- Links a micro servo's output gear to its position sensor, and is the axle of a gear that spins freely between them.
- Heights are from the sensor's upper face.
- Sensor rotor: 1.02 mm hole with a flat about 0.3 from the axis, reaching from -0.1 down to -1.3.
- Nylon deck: 1.03 bore from 0 to 0.8; above it a recess 1.9 across, 1.2 deep. The shaft must stand here.
- Free gear: 0.72 bore, from 2.0 to 3.95.
- Output gear: 0.688 socket, 4.0 to 5.9, with a flat 0.244 from the axis, on the same side as the rotor's.
- Loads: 30 N down when the output gear is pressed on; at a stall, 10 N sideways on the output gear's teeth, shared with that gear's own bearing. Hardly any torque, as the arm sits on the gear itself.
- Damp air, trace of grease. Quantity: 300,000 yearly.

Three diameters on a piece 7 mm long would mean turning away most of a 1.8 mm bar, 300,000 times a year. Cold heading forms it from wire instead: the stem is extruded, the collar upset and the upper flat pressed in the die. The lower flat is trimmed afterwards. Stainless steel needs no plating, which would upset the fits.

The collar is 1.8 across and 0.3 thick. It stands on about 1.2 mm² of the deck, so the 30 N press gives 25 MPa, which nylon bears briefly.

The journal is 1.0 and the stem 0.7; both are ground, leaving 0.03 of play in the deck and 0.02 in the free gear. A short cone joins collar and stem in place of a sharp corner.

Both flats face the same way, 0.3 from the axis below and 0.25 above. Rotor and output gear can then go together at one angle only, which sets the servo's centre. The ends are tapered to find their holes.

The model, in OpenSCAD:

```openscad
/* Output shaft. Stands on its collar, carries the free gear and turns the potentiometer. The flats for rotor and output gear lie on one side, which sets the zero.
The model's z = 0 is the shaft's lower end, 1.15 below the sensor's upper face. Constants ending in _Z are heights in the servo, where that face is at 12.3 */

$fn = 96;
eps = 0.01;

SMALL_LEAD_IN = 0.15;
FACES = [0.7, 0.7, 0.75, 1.05, 2.35];  // widths of the meshes
WELL_Z = 13.4;
WHEEL_GAP = 0.1;
WHEEL_Z = WELL_Z + 4 * WHEEL_GAP + FACES[1] + FACES[2] + FACES[3];  // underside of the output gear, where the upper flat begins

SHAFT_D = 0.7;
SHAFT_Z = 11.15;
SHAFT_TOP_Z = 18.2;
SHAFT_FLAT = 0.25;
SHAFT_TIP = 0.1;
JOURNAL_D = 1.0;
JOURNAL_CONE_H = 0.3;
KEY_FLAT = 0.3;
KEY_H = 1.2;
SHAFT_COLLAR_D = 1.8;
SHAFT_COLLAR_H = 0.3;
SHAFT_SEAT_Z = WELL_Z - SHAFT_COLLAR_H;

// Radius and height along the output shaft.
module shaft_profile() {
    journal = JOURNAL_D / 2;
    stem = SHAFT_D / 2;
    collar = SHAFT_COLLAR_D / 2;
    seat = SHAFT_SEAT_Z - SHAFT_Z;
    well = WELL_Z - SHAFT_Z;
    top = SHAFT_TOP_Z - SHAFT_Z;
    polygon([
        [0, 0], [journal - SMALL_LEAD_IN, 0], [journal, SMALL_LEAD_IN], [journal, seat], [collar, seat], [collar, well],
        [journal, well], [stem, well + JOURNAL_CONE_H], [stem, top - SHAFT_TIP], [stem - SHAFT_TIP, top], [0, top],
    ]);
}

module shaft() {
    difference() {
        rotate_extrude() shaft_profile();
        translate([KEY_FLAT, -JOURNAL_D / 2, -eps])
            cube([JOURNAL_D, JOURNAL_D, KEY_H + eps]);
        translate([SHAFT_FLAT, -SHAFT_D / 2, WHEEL_Z - SHAFT_Z])
            cube([SHAFT_D, SHAFT_D, SHAFT_TOP_Z - WHEEL_Z + eps]);
    }
}

shaft();
```
